Design the outermost of three nested drive shafts in a robot's forearm. Zero is its front end, where a splined end piece is welded on; that piece has a spigot 39.96 mm across and 7 mm long. Further back come a ball bearing of 45 mm bore at 798 to 810 mm, and a belt pulley, bored 44.955 mm and shrunk on, at 813 to 832 mm, with a 6 mm keyway that reaches 24.7 mm from the axis.

The next shaft rides inside on two plastic guide rings made for a 38 mm bore, at 196 to 211 and 533 to 548 mm. At 123 to 137 mm a fixed ring with a 48 mm hole surrounds the shaft, and must not be touched. It turns at up to 3,000 rpm with 9 N m, 20 N m at peak, and is dry. Quantity: 1,500 a year.

Whirling decides this shaft, not strength. Precision tube of 46 mm with a 38 mm bore serves the guide rings as it comes. Between spline and bearing, about 850 mm, it would whirl alone near 9,800 rpm. The inner shafts lower that, by estimate to 7,000, still over twice its speed.

S355 tube is sawn to 832 mm and ground to 45.4 mm over most of its length, so that it runs true and clears the fixed ring by 1.3 mm. A 20 mm collar is left at 46 mm, but the bearing can't rest on it directly: it stands 0.5 mm high, and the bearing's rounded corner takes up at least 0.6 mm. The seat therefore starts 3 mm ahead of the bearing, at 795 mm, for a loose steel ring of 45.1 mm bore, 50 mm outside and 3 mm thick, its edges broken by 0.15 to 0.2 mm, which rests on the collar and gives the bearing a flat face. The ring bears on only 0.25 mm of the collar, so the corner at the collar's foot is ground no rounder than 0.15 mm, to stay clear of the ring's edge, and the collar's outer edge is only deburred. Behind the collar one seat of 45.01 mm takes ring, bearing and pulley.

The front is counterbored 40 mm wide and 8 mm deep for the spigot. The keyseat is 14 mm long and shallow, because only 1.5 mm of wall remains under it. Peak shear in the plain tube is about 2 MPa.

The model, in build123d:

```python
"""A4 tube. It lies along z, and its front end, the brief's zero, is at z = 460."""

import math
from collections import namedtuple
from build123d import *

ADD = Mode.ADD
CUT = Mode.SUBTRACT
TOP = Plane.XY
SIDE = Plane.YZ
ARM_LENGTH = 1100
GRIND_STOCK = 0.3
SEAT_FIT = 0.012


def spaced(count, first=0):
    return tuple(first + 360 * k / count for k in range(count))


Bolts = namedtuple("Bolts", "size circle angles")
A4_FACE = 333
Motor = namedtuple("Motor", "square flange body cap cap_square pilot bolts shaft shaft_length key")
SMALL = Motor(126, 14, 180, 222, 100, 110, Bolts(8, 145, spaced(4, 45)), 24, 50, 8)
BEARING = {
    "6002": (15, 32, 9), "6205": (25, 52, 15), "3206": (30, 62, 23.8), "61905": (25, 42, 9), "61907": (35, 55, 10), "61909": (45, 68, 12),
    "61816": (80, 100, 10), "BS2 2208": (40, 80, 28)
}
MITRE_BACK = 46
SPINDLE_D = 25
STUB_END = 345
HUB_END = A4_FACE + 9
HUB_SOCKET = 24
HOB_RELIEF = 9
PULLEY_WIDE = 17
INNER_BELT = 92
OUTER_BELT = 113
A4_BELT = 175
A5_BELT = 199
MOTOR_FACE = {"A4": A4_BELT + SMALL.shaft_length, "A5": A5_BELT + SMALL.shaft_length, "A6": 314}
BELT_ROOF = 220
COUPLING_LONG = 50
KEY_WIDE, KEY_HIGH, KEY_LONG, GEAR_KEY_LONG, KEY_SUNK = 6, 4, 14, 22, 2.5  # under shrunk hubs only; one low key to DIN 6885-3 for all shafts
RING_WIDE, RING_THICK, RING_PLAY, RING_COLLAR, TUBE_SPIGOT, TUBE_COLLAR = 15, 1.4, 0.2, 5, 8, 20
A4_TUBE = (A4_FACE + 70, ARM_LENGTH + A4_BELT + PULLEY_WIDE)
A5_TUBE = (HUB_END - HUB_SOCKET + 0.5, ARM_LENGTH + BELT_ROOF + BEARING["61907"][2])
A6_SOCKET = (STUB_END - 19, STUB_END + 9)
A6_SHAFT = (A6_SOCKET[1], ARM_LENGTH + MOTOR_FACE["A6"] - SMALL.shaft_length)
Keyseat = namedtuple("Keyseat", "d level long", defaults=(KEY_LONG,))


def shape(points, plane=TOP):
    """A closed sketch through points (u, v); a third number rounds that corner, or chamfers it if negative."""
    with BuildSketch(plane) as sketch:
        corners = [p[:2] for p in points]
        clockwise = sum(a[0] * b[1] - a[1] * b[0] for a, b in zip(corners, corners[1:] + corners[:1])) < 0
        Polygon(*(corners[::-1] if clockwise else corners), align=None)
        for u, v, radius in (p for p in points if len(p) == 3):
            corner = min(sketch.vertices(), key=lambda p: math.hypot(p.X - u, p.Y - v))
            (fillet if radius > 0 else chamfer)(corner, abs(radius))
    return sketch.sketch


def disc(plane, d, start, end, at=((0, 0),), mode=ADD, bore=0):
    """Extrudes circles or rings between two levels of a plane."""
    with BuildSketch(plane.offset(start)) as sketch:
        with Locations(*at):
            Circle(d / 2)
            if bore:
                Circle(bore / 2, mode=CUT)
    extrude(sketch.sketch, end - start, dir=plane.z_dir, mode=mode)


def turned(plane, profile, mode=ADD, arc=360):
    """Revolves a profile of (radius, level) about a plane's normal."""
    revolve(shape(profile, Plane(plane.origin, plane.x_dir, -plane.y_dir)), Axis(plane.origin, plane.z_dir), arc, mode=mode)


def key_outline(level, height, long):
    with BuildSketch(SIDE.offset(height)) as sketch:
        with Locations((0, level)):
            SlotOverall(long, KEY_WIDE, rotation=90)
    return sketch.sketch


def keyseats(seats):
    """Closed keyseats on the +x side of a shaft along z."""
    for d, level, long in seats:
        extrude(key_outline(level, d / 2 - KEY_SUNK, long), KEY_HIGH, mode=CUT)


MITRE_KEY = MITRE_BACK - 12
GEAR_KEY, INNER_KEY, OUTER_KEY = Keyseat(SPINDLE_D, MITRE_KEY, GEAR_KEY_LONG), *(Keyseat(SPINDLE_D, level + PULLEY_WIDE / 2) for level in (INNER_BELT, OUTER_BELT))
LongShaft = namedtuple("LongShaft", "ends bar bore splined seat back")  # drawn tube; the length of its spline, and the seat that is ground at its rear end
LONG_SHAFTS = {  # the A4 tube's seat has 3 in front for the loose ring that its bearing rests on
    "A4 tube": LongShaft(A4_TUBE, 46, 38, 32, BEARING["61909"][0] + SEAT_FIT, 37), "A5 tube": LongShaft(A5_TUBE, 36, 27, 26, BEARING["61907"][0] + SEAT_FIT, 33),
    "A6 shaft": LongShaft(A6_SHAFT, 25, 19, 0, SMALL.shaft, COUPLING_LONG / 2 + 1)
}
KEYSEATS = {
    "Spindle": [GEAR_KEY, INNER_KEY], "Hollow spindle": [GEAR_KEY, INNER_KEY], "Long spindle": [GEAR_KEY, OUTER_KEY], "Splined spindle": [GEAR_KEY],
    "A5 input shaft": [OUTER_KEY],
    **{name: [Keyseat(LONG_SHAFTS[name].bar, ARM_LENGTH + level + PULLEY_WIDE / 2)] for name, level in (("A4 tube", A4_BELT), ("A5 tube", A5_BELT))},
}


def ground_d(name):
    return LONG_SHAFTS[name].bar - 2 * GRIND_STOCK


def spigot_d(name):
    return LONG_SHAFTS[name].bore + 2


def tube_start(name):
    shaft = LONG_SHAFTS[name]
    return shaft.ends[0] + (shaft.splined and shaft.splined + HOB_RELIEF + 16)


RUNS_IN = {"A5 tube": "A4 tube", "A6 shaft": "A5 tube"}


def ring_grooves(name):
    """The grooves of an inner tube's guide rings, at the thirds of its length: diameter, from, to."""
    start, end = LONG_SHAFTS[name].ends
    levels = [round(start + k * (end - start) / 3) for k in (1, 2) if name in RUNS_IN]
    return [(LONG_SHAFTS[RUNS_IN[name]].bore - 2 * RING_THICK - RING_PLAY, level, level + RING_WIDE + RING_PLAY) for level in levels]


def ground_rounds(name):
    """A tube is ground over its length, in one holding with its seat and the socket of its tip, and runs true within 0.1. Collars stay beside rings and bearing."""
    (_, end), _, _, _, seat, back = LONG_SHAFTS[name]
    grooves = ring_grooves(name)
    starts = [tube_start(name), *(right + RING_COLLAR for _, _, right in grooves)]
    ends = [*(left - RING_COLLAR for _, left, _ in grooves), end - back - TUBE_COLLAR]
    return [*((ground_d(name), *stretch) for stretch in zip(starts, ends)), *grooves, (seat, end - back, end)]


name = "A4 tube"

(_, end), bar, bore, *_ = LONG_SHAFTS[name]
start, socket = tube_start(name), spigot_d(name) / 2
floor = [(bore / 2, start + TUBE_SPIGOT + 0.5), (socket, start + TUBE_SPIGOT)]
with BuildPart() as piece:
    turned(TOP, [*floor, (socket, start), (bar / 2, start), (bar / 2, end), (bore / 2, end, -1)])
    for d, left, right in ground_rounds(name):
        disc(TOP, bar + 1, left, right, mode=CUT, bore=d)
    keyseats(KEYSEATS.get(name, []))

result = piece.part
```
